Below the locking lever of a drone's folding arm sits a block that keeps the lever's two side supports apart, houses its detent and stops it when open. Seen along the arm from the centre of its 64 mm collar, the lever's round eye has a radius of 9.5 mm about (-40, 13) and is 29.6 mm wide; its outer edge is flat and tangent to the eye. Opened by about 90°, it must come to rest. M6 screws pass at (-39, -27) and (10, -39.5) from the outer support into the hinge. The detent is a 6 mm ball on a 5.8 mm spring, 17.7 mm long when fitted, straight under the eye. The collar moves up to 0.5 mm and leaves toward +y when the arm folds. The arm's hinge tongue, which reaches down to z = -33, then swings out through the same space. The hinge's outside lies at y = -47 and z = -45. Rain reaches it all; 800 a year.

The collar has to leave sideways, so the block is an L: an upright behind the collar and a foot under it, both 1.5 mm clear of it. The tongue passes 0.5 mm above the foot. Its outside is flush with the hinge.

It is 30 mm wide, which gives the lever 0.2 mm on each side once the screws clamp the supports against it. Two 6.2 mm holes pass those screws.

The upright is 13.5 mm thick. A 6.2 mm bore from its top holds spring and ball, with more than 3 mm of wall on both sides. The bore ends at z = -19, almost 5 mm above the upper screw hole. Without a drain, rain would collect under the ball, and in frost the ice could hold the lever fast. So a 3 mm hole leads from the bore to the outside at y = -47. Centred at z = -18, it cuts 0.5 mm into the floor, which lets the water out under the spring's last coil, and it stays more than 4 mm above the screw hole.

The top stands at z = 3.2, just under the eye. When the lever is raised, its flat edge comes down on the upright's outer corner at 92°, so no separate stop is needed.

The block is milled from 6061 and anodised.

The part in CadQuery (millimetres):

```python
"""Latch seat. Lower jaw under the collar; it houses the detent and stops the open lever.

The brief's y is x here, and its z is y; z runs along the arm from the middle of the block's width."""

import cadquery as cq

FORK_BACK = -47
FORK_HALF = 45
TONGUE = 33
TONGUE_CUT = 16
PIVOT = (-40, 13)
STOP_PLAY = 0.5
SEAT_TOP, SEAT_W, SEAT_SCREWS, SEAT_HOLE = 3.2, 30, ((-39, -27), (10, -39.5)), 6.2
BALL_D = 6
DETENT_FLOOR = -19
DRAIN_D, DRAIN_HEIGHT = 3, -18      # cuts 0.5 into the detent's floor, so that water runs out under the spring


def outline(points, width):
    """A block through corners (x, y) or (x, y, radius), centred on z = 0."""
    body = (
        cq.Workplane("XY")
        .workplane(offset=-width / 2)
        .polyline([p[:2] for p in points])
        .close()
        .extrude(width)
    )
    for x, y, radius in (p for p in points if len(p) > 2):
        body = body.edges("|Z").edges(cq.selectors.NearestToPointSelector((x, y, 0))).fillet(radius)
    return body


def jaw(top, width):
    """The latch seat's block, up to a height."""
    gap = TONGUE + STOP_PLAY
    return outline([(FORK_BACK, top), (FORK_BACK, -31, 6), (FORK_BACK + 14, -FORK_HALF, 6), (18, -FORK_HALF, 6), (28, -gap, 1),
                    (TONGUE_CUT - gap, -gap, 8), (-gap, TONGUE_CUT - gap, 8), (-gap, top)], width)


screws = (
    cq.Workplane("XY", origin=(0, 0, -SEAT_W / 2))
    .pushPoints(SEAT_SCREWS)
    .circle(SEAT_HOLE / 2)
    .extrude(SEAT_W)
)
detent = (
    cq.Workplane("XZ", origin=(PIVOT[0], SEAT_TOP, 0))
    .circle((BALL_D + 0.2) / 2)
    .extrude(SEAT_TOP - DETENT_FLOOR)
)
drain = (
    cq.Workplane("YZ", origin=(FORK_BACK, DRAIN_HEIGHT, 0))
    .circle(DRAIN_D / 2)
    .extrude(PIVOT[0] - FORK_BACK)
)

result = jaw(SEAT_TOP, SEAT_W).cut(screws).cut(detent).cut(drain)
```
